A belt turns a robot's head, and this pulley sits on the head's 45 mm tubular neck. It also carries the head's weight, about 40 N, on the lower bush. Heights are from that bush's thrust seat.

- Thrust seat: 62.8 mm across, in a recess 2 mm deep.
- The neck has a 3.6 mm hole at 10 mm, for a dog-point M5 screw. Seen from above, it is 20° anticlockwise from the head's front.
- Round belt, 5 mm, centre line at 26 mm. The motor's pulley has a pitch radius of 20 mm, and turns at 18 rpm with 0.8 N m.
- The head should turn at 6 rpm.
- An 8 × 28 mm peg must hang at 50 mm radius, toward the head's front, its lower end at 4 mm, to pass two switches and meet end stops.
- The stops' block is 13 mm high and reaches under the belt.
- One a year.

From 18 to 6 rpm is 3:1, so the pitch radius is 60 mm. The groove is a half round of 3 mm radius in a 121 mm rim, which seats the 5 mm belt with its centre on that radius.

The rim has to pass over the 13 mm stop block. I put it on a hub 20 mm high, which clears the block by 7 mm and leaves the set screws reachable below the rim. The rim is 12 mm thick, which brings the groove to 26 mm.

The hub is 62 mm across, so it turns in the thrust seat and serves as the neck's collar. Two M5 threads stand 90° apart at 10 mm height: the dog takes drive and height, the second screw takes out the play. At 2.4 N m the dog carries 107 N.

The peg is pressed into a 7.98 mm hole through the rim. All the round faces are turned from a slug of 6061-T6.

The part in CadQuery (millimetres):

```python
"""Neck pulley."""

from math import cos, radians, sin
import cadquery as cq

NECK_D = 45
NECK_BORE = NECK_D + 0.4
NECK_HUB_D = 62
PULLEY_HUB = 20
PULLEY_T = 12
ROUND_BELT = 5
GROOVE_R = 3
NECK_PITCH_R = 60
PEG_R = 50
PEG_D = 8
NECK_SET_ANGLES = (20, 110)
GRIPS = {d: d - 0.02 for d in (3, 4, 8)}  # reamed holes that grip pins, by the pin's diameter


def radial_taps(size, z, outside, inside, angles=(0,)):
    """Set screw holes, through one wall."""
    taps = cq.Workplane()
    for a in angles:
        x, y = cos(radians(a)), sin(radians(a))
        plane = cq.Plane(origin=(outside / 2 * x, outside / 2 * y, z), xDir=(0, 0, 1), normal=(x, y, 0))
        taps.add(cq.Workplane(plane).circle(size / 2).extrude(-((outside - inside) / 2 + 1.5)))
    return taps.combine()


def belt_groove(pitch_r):
    return (
        cq.Workplane("XZ")
        .moveTo(pitch_r + GROOVE_R - ROUND_BELT / 2, PULLEY_HUB + PULLEY_T / 2)
        .circle(GROOVE_R)
        .revolve(360, (0, 0, 0), (0, 1, 0))
    )


d, high = 2 * NECK_PITCH_R + 1, PULLEY_HUB + PULLEY_T
bore_r, hub_r, rim_r = NECK_BORE / 2, NECK_HUB_D / 2, d / 2

pulley = (
    cq.Workplane("XZ")
    .polyline([
        (bore_r, 0.5),
        (bore_r + 0.5, 0),
        (hub_r - 0.5, 0),
        (hub_r, 0.5),
        (hub_r, PULLEY_HUB),
        (rim_r - 0.5, PULLEY_HUB),
        (rim_r, PULLEY_HUB + 0.5),
        (rim_r, high - 0.5),
        (rim_r - 0.5, high),
        (bore_r + 1, high),
        (bore_r, high - 1),
    ])
    .close()
    .revolve(360, (0, 0, 0), (0, 1, 0))
    .cut(belt_groove(NECK_PITCH_R))
    .cut(radial_taps(5, PULLEY_HUB / 2, NECK_HUB_D, NECK_BORE, NECK_SET_ANGLES))
    .faces(">Z")
    .workplane(origin=(PEG_R, 0, high))
    .hole(GRIPS[PEG_D], PULLEY_T)
)

result = pulley
```
